A 12 kg sewer robot is lowered into manholes nose down, on a rope hooked to its tail. This part takes the hook and shields the cable's locking ring below it. Distances run aft from the first of two screws.

- Tail housing: a flat top with M4 threads at 0 and 14 mm.
- A pocket in that top, 12 wide and 6 deep, runs from 21 mm to the flat's end at 43.
- Hook: 5 mm wire, pulling aft. Allow three times the robot's weight for snatches, 350 N.
- Locking ring: 38 across, from 46.5 to 73 mm, its top 1 mm below the flat.
- Screw heads must not catch on the pipe.
- Sewage; 200 a year.

One flat plate can do both jobs, so there is nothing to bend or weld. It is laser-cut from 3 mm 304, tumbled and passivated. At 30 wide and 86 long it reaches 5 mm past the locking ring.

Two openings, both 12 wide, leave a 5 mm bar between them, from 31 to 36 mm. That is right over the pocket, so the hook passes down one opening, under the bar and up the other. The pull bends the bar in the plate's plane, where it is 5 deep. As a simple beam it sees 350 × 12 / 4 = 1,050 N mm over 12.5 mm³, or 84 MPa, well under the steel's yield.

The M4 screws are countersunk flush. The aft corners have a 10 mm radius, so that they slide past pipe joints.

The model, in CadQuery:

```python
"""Tow plate. y points aft and z up; the first screw stands at y = 208, and the tail housing's flat top at z = 20."""

import cadquery as cq

CLEAR = {1.6: 1.8, 2: 2.4, 2.5: 2.9, 3: 3.4, 4: 4.5, 6: 6.6}
TAIL_FLAT = 20
TOW_ENDS, TOW_HALF, TOW_T, TOW_EYE, TOW_SCREWS = (200, 286), 15, 3, (229, 262), [(0, 208), (0, 222)]
EYE_HALF = 6
EYE_CORNER = 3
TOW_BAR = (239, 244)


def patch(u0, u1, v0, v1):
    """A block as thick as the plate, standing on the tail flat."""
    return cq.Workplane("XY", origin=((u0 + u1) / 2, (v0 + v1) / 2, TAIL_FLAT)).box(
        abs(u1 - u0), abs(v1 - v0), TOW_T, centered=(True, True, False)
    )


def make_tow_plate():
    """It shields the lock ring, and takes the hook of the lowering rope."""
    plate = (
        patch(-TOW_HALF, TOW_HALF, *TOW_ENDS)
        .edges("|Z and >Y").fillet(10)
        .edges("|Z and <Y").fillet(2)
    )
    for ends in zip(TOW_EYE, TOW_BAR):
        plate = plate.cut(patch(-EYE_HALF, EYE_HALF, *ends).edges("|Z").fillet(EYE_CORNER))
    return (
        plate.faces(">Z").workplane(origin=(0, 0, 0))
        .pushPoints(TOW_SCREWS)
        .cskHole(CLEAR[4], 2.24 * 4, 90)
    )


result = make_tow_plate()
```
